One round part does two jobs in a folding drone: six are hinge pins for arms and legs, six are plain spacers in the frame.

- It stands between two parallel plates, 2 mm thick, whose inner faces it holds 24 mm apart.
- The plates have 3.2 mm holes on its axis. M3 screws enter 6 mm into either end; some upper ends take an M3 stud, 5 mm deep.
- Arms turn on it by a nylon hub with a 6.0 mm bore, 23.7 mm high. Legs turn by a nylon grip with a 6.2 mm bore, 23.4 mm wide.
- Both swing by hand, 60°, a few times a day, in dust and without lubrication.
- Worst loads: 400 N sideways, spread along a leg's hinge in a hard landing; 215 N pull along the axis at an arm.
- 1,800 a year.

The smaller bore decides the diameter: 5.9 mm gives a 6.0 mm hub 0.1 mm of running clearance. The length is the plate gap, 24 mm, so the screws clamp the plates on the post and the nylon keeps at least 0.3 mm of end play.

I turn it from 6061-T6 and anodise it, which gives the nylon a hard surface in dust. Using one post for hinges and spacers makes a single batch of 1,800.

Each end has M3 thread 7.5 mm deep in a 9.5 mm drilled hole. That takes the 6 mm of screw and leaves 5 mm solid in the middle, where bending is greatest: 400 N × 24 mm / 8 = 1,200 N·mm, or 60 MPa. The pull of 215 N on the 20 mm² round the thread is 11 MPa. Both are far below the alloy's yield. A 0.3 mm chamfer at each end leads the hub on.

The part in CadQuery (millimetres):

```python
"""Pivot post."""

import cadquery as cq

GAP = 24  # between the centre plates
POST_D = 5.9
POST_CHAMFER = 0.3
POST_TAP = (7.5, 9.5)  # depth of thread and of drill


def tapped(body, end, thread, drill):
    """A blind M3, with the tap drill's hole below it."""
    body = body.faces(end).workplane(origin=(0, 0, 0)).hole(3, thread)
    return body.faces(end).workplane(origin=(0, 0, 0)).hole(2.5, drill)


diameter = POST_D
length = GAP

rod = (
    cq.Workplane("XY")
    .circle(diameter / 2)
    .extrude(length)
    .edges("%CIRCLE")
    .chamfer(POST_CHAMFER)
)
for end in (">Z", "<Z"):
    rod = tapped(rod, end, *POST_TAP)

result = rod
```
